Two of these lock a wrist by dropping into a toothed wheel of 420 steel, one against each direction; gas lifts them out. Each slides in an 8.00 mm bore in aluminium, with gas at 0.67 MPa on the wheel's side and open air behind. Zero is the front end at rest, on the bore's axis. The tooth's flank lies 3.56 mm beside the axis at zero, runs back 1.9 mm and leans outward by 11°. A round of 0.8 mm fills the corner at its foot, so the flank is straight only from 0.6 mm on. To clear the wheel the part moves back 2 mm, where a stop stands at 10 mm. A coil spring, 4.5 mm across, rests on that stop. It needs 8 mm of length at rest, giving 8 N, and 6 mm when lifted, giving 11.5 N. Motor and load can press the flank with 150 N. Everything is greased. Forty a year.

The pawl is also the piston that releases it, so it is a round plunger, 7.97 mm across and 8 mm long. Gas pushes with 0.67 × 50.3 = 34 N, three times the lifted spring.

Its front is a cone of 11°, 2.3 mm long, to match the tooth's flank. A cone meets the flank the same way however the plunger turns, so no key is needed. The nose is chamfered 0.5 mm to find the gap and to clear the round at the flank's foot.

A groove 0.8 mm deep takes an O-ring of 1 mm cord, squeezed 20%. The spring sits in a pocket 4.7 mm wide and 6 mm deep, which swallows it when the pawl is lifted. That leaves 0.85 mm of wall under the groove and a 2 mm floor.

Steel rubs on steel under 150 N, so I turn it from 420, harden it, and grind cone and body.

CAD program (build123d, mm):

```python
"""Pawl."""

import math
from build123d import *

DOWN = (Align.CENTER, Align.CENTER, Align.MAX)
GLAND_W, GLAND_DEEP = 1.3, 0.8  # groove for an O-ring of 1 mm cord, 20% squeeze
RELEASE = 11  # the blocking flank leans that far: it still locks itself, but the gas can lift a pawl against the motor's torque and a load
PAWL_BORE = 8
PAWL_D = 7.97
PAWL_L = 8
PAWL_CONE = 2.3
PAWL_NOSE = 0.5
PAWL_TIP_R = PAWL_D / 2 - PAWL_CONE * math.tan(math.radians(RELEASE))
PAWL_SEAL_Z, PAWL_GLAND_D, PAWL_POCKET, PAWL_POCKET_DEEP = 4.3, PAWL_BORE - 2 * GLAND_DEEP, 4.7, 6


def section(profile):
    """The half section of a turned piece."""
    with BuildSketch(Plane.XZ) as half:
        with BuildLine():
            Polyline(*profile, close=True)
        make_face()
    return half.sketch


def groove(mouth, root, z, width=GLAND_W):
    """The profile points of a groove round height z, going up."""
    return [(mouth / 2, z - width / 2), (root / 2, z - width / 2), (root / 2, z + width / 2), (mouth / 2, z + width / 2)]


PAWL_OUTSIDE = [(PAWL_TIP_R - PAWL_NOSE, 0), (PAWL_TIP_R + PAWL_NOSE * math.tan(math.radians(RELEASE)), PAWL_NOSE), (PAWL_D / 2, PAWL_CONE),
                *groove(PAWL_D, PAWL_GLAND_D, PAWL_SEAL_Z), (PAWL_D / 2, PAWL_L - 0.3), (PAWL_D / 2 - 0.3, PAWL_L)]

with BuildPart() as pawl:
    revolve(section([(0, 0), *PAWL_OUTSIDE, (0, PAWL_L)]))
    with Locations((0, 0, PAWL_L)):
        Cylinder(PAWL_POCKET / 2, PAWL_POCKET_DEEP, align=DOWN, mode=Mode.SUBTRACT)

result = pawl.part
```
